The control box on a dispensing robot's column is a folded shell of 1.5 mm mild steel that still lacks its rear wall. Measure out from the column and up from the box's bottom. The shell is 363 mm high and its top and bottom reach 110.5 mm out; the rear wall covers their edges and is joined to them for good. A flat lid closes the outer side, with M3 holes 10 mm in from the rear face at heights of 13.5, 181.5 and 349.5, and is taken off for service. Inside, the air regulator's port faces the rear wall, 66 mm out and 27 up, and takes 6 mm tube from an M14 union. Two M12 fuse holders with 15 mm caps must be reachable from behind. We build 300 boxes a year.

The wall is welded to a mild-steel shell, so it is the same sheet: 1.5 mm DC01, laser-cut, folded once, and powder-coated together with the box.

It is 363 mm high and 110.5 mm deep. Along the outer edge a 16 mm lip turns inward and gives the lid a seat. The lip stops 3 mm short at top and bottom, which keeps it 1.5 mm clear of the shell's walls while the parts are set up for welding. Three M3 clinch nuts in the lip take the lid's screws, so no nut can fall among the wiring.

The 14.3 mm hole for the air union is straight opposite the regulator's port, and the tube runs without a bend. The fuses sit above it, 80 mm out at heights of 78 and 113 mm. At 35 mm apart, 20 mm stays free between their caps for fingers.

The model, in CadQuery:

```python
"""Side box back.

The origin lies on the column's face, at half the box's height and midway between its front and rear:
x runs to the rear, y down and z out from the column. The constants are places on the whole robot,
where the box's bottom lies at a height of 127.
"""

import cadquery as cq

CLINCH_HOLE = {3: 4.2, 4: 5.4}
SHEET = 1.5
BEND_R = 1.5
BASE_W = 650
FUSE_HOLE = 12.3
COLUMN_T = 35
BOX_W, BOX_D, BOX_H, BOX_TOP, BOX_LIP = 112, 110, 363, 490, 16
BOX_WALL = -BASE_W / 2 - COLUMN_T
BOX_DEEP = BOX_W - SHEET
BOX_MIDDLE = BOX_TOP - BOX_H / 2
AIR_INLET = (-426, 154)
BOX_FUSE_X = -440
BOX_FUSE_Z = {"Barrel": 205, "Nozzle": 240}

zone, x = SHEET + BEND_R, BOX_D / 2
back = cq.Workplane("YZ", origin=(x, 0, 0))
lip = cq.Workplane("XY", origin=(0, 0, BOX_DEEP))

wall = (
    cq.Workplane("XZ")
    .moveTo(x, 0)
    .lineTo(x, BOX_DEEP - zone)
    .tangentArcPoint((-zone, zone))
    .lineTo(x - BOX_LIP, BOX_DEEP)
    .lineTo(x - BOX_LIP, BOX_DEEP - SHEET)
    .lineTo(x - zone, BOX_DEEP - SHEET)
    .tangentArcPoint((BEND_R, -BEND_R))
    .lineTo(x - SHEET, 0)
    .close()
    .extrude(BOX_H / 2 - zone, both=True)
)
wall = wall.union(
    cq.Workplane("XY")
    .box(SHEET, BOX_H, BOX_DEEP - zone - SHEET, centered=(True, True, False))
    .translate((x - SHEET / 2, 0, 0))
)
wall = (
    wall.copyWorkplane(back)
    .pushPoints([(BOX_MIDDLE - AIR_INLET[1], BOX_WALL - AIR_INLET[0])])
    .hole(14.3, SHEET)
    .copyWorkplane(back)
    .pushPoints([(BOX_MIDDLE - z, BOX_WALL - BOX_FUSE_X) for z in BOX_FUSE_Z.values()])
    .hole(FUSE_HOLE, SHEET)
    .copyWorkplane(lip)
    .pushPoints([(x - 10, y) for y in (-168, 0, 168)])
    .hole(CLINCH_HOLE[3], SHEET)
)

result = wall
```
